The swing-up arm of a cooking machine needs a floor on which its stirrer, motor and cover are mounted. Origin: the stirrer's axis; x right, y back toward the hinge.

- Stirrer housing: 54 mm spigot from above, four M4 threads at 31 mm radius, on the axes.
- Position sensor on top, M4 thread at 29.3, -29.3.
- Gear motor on top, centred at y 74.25, four M5 threads 54 mm square. It must shift slightly to set the gears.
- Hinge bracket on top, two M8 threads at x -40, y 226 and 284. It alone carries the arm.
- The cover fits round the edge: 107 mm wide inside, half-round front, closed at the back by a wall whose inner face is at y 303.5. Its M4 screws enter from both sides at y 11, 105 and 165.
- 10 kg hangs at the origin; it may sag 0.6 mm.
- Steam from below. 200 needed yearly.

Sag sets the thickness. From the front bracket screw to the stirrer is 226 mm. With 98 N at the end, a plate 106.4 mm wide and 8 mm thick sags 98 × 226³ / (3 × 193,000 × 4,540) = 0.43 mm if it is clamped across its whole width. But two screws near one edge hold it, so it can also bend over the 58 mm between them: 0.43 × (226 + 58) / 226 = 0.54 mm. The bracket's 40 mm offset adds a twist of 98 × 40² × 226 / (75,000 × 17,300) = 0.03 mm. That makes 0.57 mm, just inside the limit, without counting the cover's stiffness. At 6 mm it would sag 1.3 mm. The thickness also serves the cover's screws: M4 threads in the plate's edges keep 2 mm of steel above and below.

It is one flat piece of 304 stainless, laser-cut, drilled and tapped. The outline follows the cover's inside with 0.3 mm of play a side, and ends at y 303. That makes it 106.4 mm wide, with a front radius of 53.2 mm. The laser can be out by 0.2 mm on the width and the bent cover by 0.3 mm, together 0.5 mm of the 0.6 mm between them. With 0.05 mm a side they could be 0.4 mm too tight, and some covers would not go on.

The 54.3 mm opening and the 4.5 mm holes round it let the stirrer be centred on the pot before its screws are tightened. The motor's 5.5 mm holes give a quarter of a millimetre each way for setting the gears. The bracket's screws pass through 9 mm holes.

The part in FreeCAD (millimetres):

```python
"""Arm base. The play of its screws lets the spindle be centred on the pot, and the motor be set to the gears.

Drawn in the machine's coordinates: the stirrer's axis stands at x 376, y 545, and the plate's underside lies at z 1392.
"""

import math
import FreeCAD as App
import Part
from FreeCAD import Vector

X = Vector(1, 0, 0)
Z = Vector(0, 0, 1)


def polar(radius, angle, centre=(0, 0)):
    return centre[0] + radius * math.cos(math.radians(angle)), centre[1] + radius * math.sin(math.radians(angle))


def about(centre, size):
    return centre - size / 2, centre + size / 2


def grid(us, vs):
    return [(u, v) for u in us for v in vs]


T = 1.5
PLATE = 8
WOK = Vector(376, 545, 1128)
LIFT_Y = 800
X_ROOT, ROOT_T, ROOT_SCREW_Y = 326, 20, (-29, 29)
ARM_R = 55
Z_ARM = 1392
Y_ARM_END = 850
HOOD_SCREW_Y = (556, 650, 710)
STIR_M = 1.5
STIR_TEETH = (33, 66)
Y_STIR_MOTOR = WOK.y + STIR_M * sum(STIR_TEETH) / 2
HOUSING_SCREWS = [polar(31, a) for a in range(0, 360, 90)]
PARK_R = 41.5
PARK_AT = -45
PARK_SENSOR = polar(PARK_R, PARK_AT)
STIR_MOTOR = dict(box=(72, 70, 56, 36), can=(54, 108), shaft=(12, 54), screw=5, holes=grid((-27, 27), (-27, 27)))


def drills(points, d):
    """Cylinders that reach through the plate, 1 mm beyond each face."""
    return [Part.makeCylinder(d / 2, PLATE + 2, Vector(x, y, Z_ARM - 1), Z) for x, y in points]


CLEAR = {3: 3.4, 4: 4.5, 5: 5.5, 6: 6.6, 8: 9}


def around(centres, points):
    return [(c[0] + u, c[1] + v) for c in centres for u, v in points]


def arm_plan(r, end):
    """The arm's outline at Z_ARM: straight sides and a round tip about the stirrer's axis."""
    a, b = Vector(WOK.x - r, end, Z_ARM), Vector(WOK.x - r, WOK.y, Z_ARM)
    c, d = Vector(WOK.x + r, WOK.y, Z_ARM), Vector(WOK.x + r, end, Z_ARM)
    tip = Part.Arc(b, Vector(WOK.x, WOK.y - r, Z_ARM), c)
    return Part.Face(Part.Wire([
        Part.LineSegment(a, b).toShape(),
        tip.toShape(),
        Part.LineSegment(c, d).toShape(),
        Part.LineSegment(d, a).toShape(),
    ]))


ROOT_SCREWS = grid((X_ROOT + ROOT_T / 2,), [LIFT_Y + v for v in ROOT_SCREW_Y])

r = ARM_R - T - 0.3  # play a side, for the errors of the laser and the bent cover
plate = arm_plan(r, Y_ARM_END - 2).extrude(Vector(0, 0, PLATE))

holes = drills([(WOK.x, WOK.y)], 54.3)
holes += drills(around([(WOK.x, WOK.y)], [*HOUSING_SCREWS, PARK_SENSOR]), CLEAR[4])
holes += drills(around([(WOK.x, Y_STIR_MOTOR)], STIR_MOTOR["holes"]), CLEAR[5])
holes += drills(ROOT_SCREWS, CLEAR[8])
for x in about(WOK.x, 2 * r):
    for y in HOOD_SCREW_Y:
        holes.append(Part.makeCylinder(4 / 2, 2 * 12, Vector(x - 12, y, Z_ARM + PLATE / 2), X))

result = plate.cut(holes)
Part.show(result)
```
